This contact cuts through the insulation of a solid wire, 0.40 to 0.64 mm copper, and holds it gas-tight for the life of a building's cabling, while carrying up to 1.5 A to a circuit board. Heights are from the board's face: it is pressed into a seat, 1.36 x 0.6 mm, through a plastic floor 1.2 mm thick and stands in a groove, about 3.4 x 1.0 mm at the floor and 3.6 x 1.2 mm at the top, that lies at 45 degrees to the wire; the wire comes to rest on a slit floor at 6.4 mm, the plastic ends at 10.4 mm, and the board is 1.6 mm thick with a 1.55 mm plated hole. A tool drives the wire in with up to 150 N, and 19.2 million contacts are needed a year.

The 45 degree stand allows a wide slot to grip a thin wire. In 0.6 mm strip, a 0.75 mm slot shows the wire (0.75 − 0.60) × cos 45° = 0.11 mm of clear width. A contact square to the wire would need a slot under 0.40 mm, narrower than the strip is thick and hard to punch.

The material is phosphor bronze, stamped flat in a progressive die and tinned for soldering. The slot is 7.1 mm long, so its root lies about 4 mm below the wire and the arms can spring apart. They taper toward the tips, from 3.3 to 2.4 mm overall, which also leaves room in the groove. A mouth 1.9 mm wide leads the wire in.

The 1.4 mm shank has a barb on each edge, and the shoulders above it bear on the plastic floor. The tail, 1.2 x 0.6 mm, carries 1.5 / 0.72 = 2.1 A/mm² and stands 1 mm beyond the board.

The model, in CadQuery:

```python
"""IDC contact."""

import cadquery as cq

BLOCK_FLOOR = 1.2
BITE = 0.08
BITE_L = 0.6
TAIL_OUT, TAIL_POINT = 1, 0.1  # beyond the board
FORK_T, FORK_W, FORK_H, FORK_SHANK, FORK_TAIL = 0.6, 3.3, 9.4, 1.4, 1.2  # the tail carries 1.5 A through 0.72 mm2
FORK_TAPER_Z, FORK_TIP_W = 3, 2.4
FORK_SLOT, FORK_SLOT_L, FORK_MOUTH = 0.75, 7.1, (1.9, 0.9)
BOARD_T = 1.6


def both_sides(half):
    """A whole outline from its right half."""
    return half + [(-x, y) for x, y in reversed(half)]


def barb(shank, z, way):
    """A tooth on the edge of a shank that is pressed in along z, this way."""
    return [(shank / 2, z - way * BITE_L / 2), (shank / 2 + BITE, z - way * BITE_L / 2), (shank / 2, z + way * BITE_L / 2)][::way]


FORK_END = -BOARD_T - TAIL_OUT
FORK_PLAN = [(FORK_TAIL / 2 - TAIL_POINT, FORK_END), (FORK_TAIL / 2, FORK_END + 2 * TAIL_POINT), (FORK_TAIL / 2, 0),
             (FORK_SHANK / 2, 0), *barb(FORK_SHANK, BLOCK_FLOOR / 2, -1), (FORK_SHANK / 2, BLOCK_FLOOR),
             (FORK_W / 2, BLOCK_FLOOR), (FORK_W / 2, FORK_TAPER_Z), (FORK_TIP_W / 2, FORK_H)]

tip = cq.Workplane("XZ", origin=(0, 0, FORK_H))
slot = tip.slot2D(2 * FORK_SLOT_L, FORK_SLOT, 90).extrude(FORK_T / 2, both=True)
mouth = (
    tip.polyline(both_sides([(FORK_SLOT / 2, -FORK_MOUTH[1]), (FORK_MOUTH[0] / 2, 0)]))
    .close()
    .extrude(FORK_T / 2, both=True)
)

contact = (
    cq.Workplane("XZ")
    .polyline(both_sides(FORK_PLAN))
    .close()
    .extrude(FORK_T / 2, both=True)
    .cut(slot)
    .cut(mouth)
)

result = contact
```
